This is the air muscle over the end joint of a finger in a therapy glove. Pressure lengthens it and bends the joint; suction shortens it and straightens the joint.

- Air: -60 to +100 kPa, 110 at most. Push at least 18 N at 100 kPa, pull at least 11 N at -60 kPa, before the part's own spring.
- Ends: two spigots 12.2 mm in diameter and 3 mm long, each with a 12.6 mm barb on the side of the muscle. A ring is crimped over each end to 13.3 mm bore.
- Length between the spigots: 41.6 mm with the joint straight; 72 mm along the axis, turned through 80°, in the fist.
- Inside, crossed blades reach in from both spigots, 19 mm from the one toward the hand and 22.6 mm from the one at the fingertip, 8.5 mm wide near the ends and 5.5 at their tips. They are the joint's stops, and meet when it is straight. They must stay free.
- Room: cloth lies 15 mm from the axis. With the fingers straight, the next finger's muscle is at least 30 mm away, axis to axis.
- Some 175,000 cycles wanted. 80,000 a year.

A thin tube with deep folds would lock onto a core, so it is blown without one, and soft PVC of 90 Shore A flexes at a 0.7 mm wall. Crests of 21 mm and roots of 12 give an effective area of about 200 mm²: some 20 N of push and 12 N of pull, inside the room to cloth and neighbour.

Eight folds at 9 mm pitch make the 72 mm. With rounds of R1 and R0.3 they would be solid at 20.8 mm, well short of the 41.6 mm at straight. The root bore of 10.6 mm passes the blades.

The part is moulded in its 80° arch. Each crest sits up to 1.5 mm toward the inside of the bend, which evens out the wall on both sides of a fold, so it closes evenly when straightened. After moulding the part is heat-set straight, with its folds 57 mm long, halfway through the stroke: suction and pressure then each move them some 15 mm from rest, where the arch as moulded would be closed by 30. Blowing leaves the bore of the necks unsized, so they are sized in the same step. The necks are 13.5 mm outside and 3 mm long, a close fit on the spigots; the crimped ring seals them. Life needs a cycling trial.

CAD program (CadQuery, mm):

```python
"""End bellows."""

import math
import cadquery as cq

CREST_D, ROOT_D, NECK_D = 21, 12, 13.5
CREST_R, FOLD_ROOT_R = 1, 0.3  # the rounds of a crest and a root, tight so that the stops meet well before the folds are solid
NECK_L, SKIN, RIM_POINT = 3, 0.7, 118  # the point of the cutter that trims a neck leaves a lead-in
FOLDS = 8
END = (9, (2, 12, 16, 17, 15, 11, 6, 1))


def roots(section):
    """The frames before, between and after the folds of a section."""
    pitch, turns = section
    frames = [cq.Location((0, 0, 0))]
    for turn in turns:
        frames.append(frames[-1] * cq.Location((pitch / 2, 0, 0), (0, turn, 0)) * cq.Location((pitch / 2, 0, 0)))
    return frames


def moulded(section):
    """Turns a section as it lies in the mould, with its chord along X."""
    x, _, z = roots(section)[-1].toTuple()[0]
    return cq.Location((0, 0, 0), (0, math.degrees(math.atan2(z, x)), 0))


def crest(pitch, turn):
    """The frame of a fold's crest, from the root before it. It lies toward the inside of the bend, so that the fold is shallow outside
    and deep inside, with the same length of wall on both: straightened, it closes evenly."""
    tilt = math.radians(turn / 2)
    inward = pitch / 2 * math.sin(tilt) * CREST_D / (CREST_D - ROOT_D * math.cos(tilt))
    return cq.Location((pitch / 2, 0, 0), (0, turn / 2, 0)) * cq.Location((0, 0, -inward))


def flank(pitch, root_d):
    """The slope of a flank that rises from a root or neck of that diameter."""
    rise = (CREST_D - root_d) / 2 - CREST_R - FOLD_ROOT_R
    return math.atan2(rise, pitch / 2) + math.asin((CREST_R + FOLD_ROOT_R) / math.hypot(rise, pitch / 2))


def round_face(start, middle, end):
    """The face that an arc sweeps about X."""
    return (
        cq.Workplane("XZ")
        .moveTo(start[0], 0)
        .lineTo(*start)
        .threePointArc(middle, end)
        .lineTo(end[0], 0)
        .close()
        .revolve(360, (0, 0, 0), (1, 0, 0))
        .faces("%TORUS")
        .val()
    )


def neck_face(x, radius):
    """The cylindrical face of a neck, from its frame to x."""
    return (
        cq.Workplane("XZ")
        .polyline([(0, 0), (0, radius), (x, radius), (x, 0)])
        .close()
        .revolve(360, (0, 0, 0), (1, 0, 0))
        .faces("%CYLINDER")
        .val()
    )


def skin(section, wall=0):
    """The faces of a section from neck to neck, outside or so far in, and their two rims. Straight flanks join the rounds of crests and roots."""
    pitch, turns = section
    frames = [moulded(section) * f for f in roots(section)]
    diameters = [NECK_D, *[ROOT_D] * (FOLDS - 1), NECK_D]
    slopes = [flank(pitch, d) for d in diameters]
    crest_r, root_r, neck = CREST_R - wall, FOLD_ROOT_R + wall, NECK_D / 2 - wall
    crest_at = CREST_D / 2 - CREST_R
    rounds = []
    for k, (frame, d, slope) in enumerate(zip(frames, diameters, slopes)):
        first, last = -slope * (k > 0), slope * (k < FOLDS)
        rounds.append((frame, [(root_r * math.sin(a), d / 2 - wall + root_r * (1 - math.cos(a))) for a in (first, (first + last) / 2, last)]))
        if k < FOLDS:
            rounds.append((frame * crest(pitch, turns[k]), [(crest_r * math.sin(a), crest_at + crest_r * math.cos(a)) for a in (-slope, 0, slopes[k + 1])]))
    rim = NECK_L - wall / math.tan(math.radians(RIM_POINT / 2))
    necks = [(frames[0], (-rim, neck)), (frames[-1], (rim, neck))]
    faces = [round_face(*arc).moved(at) for at, arc in rounds]
    faces += [neck_face(*end).moved(at) for at, end in necks]
    faces += [cq.Face.makeRuledSurface(hoop(a, p[-1]), hoop(b, q[0])) for (a, p), (b, q) in zip(rounds, rounds[1:])]
    return faces, [hoop(*end) for end in necks]


def hoop(frame, point):
    """The circle about a frame's X through a point above it."""
    x, radius = point
    return cq.Edge.makeCircle(radius, cq.Vector(x, 0, 0), cq.Vector(1, 0, 0)).moved(frame)


section = END

(outer, rims), (inner, bores) = skin(section), skin(section, SKIN)
ends = [cq.Face.makeRuledSurface(rim, bore) for rim, bore in zip(rims, bores)]
part = cq.Solid.makeSolid(cq.Shell.makeShell(outer + inner + ends))

result = cq.Workplane(obj=part)
```
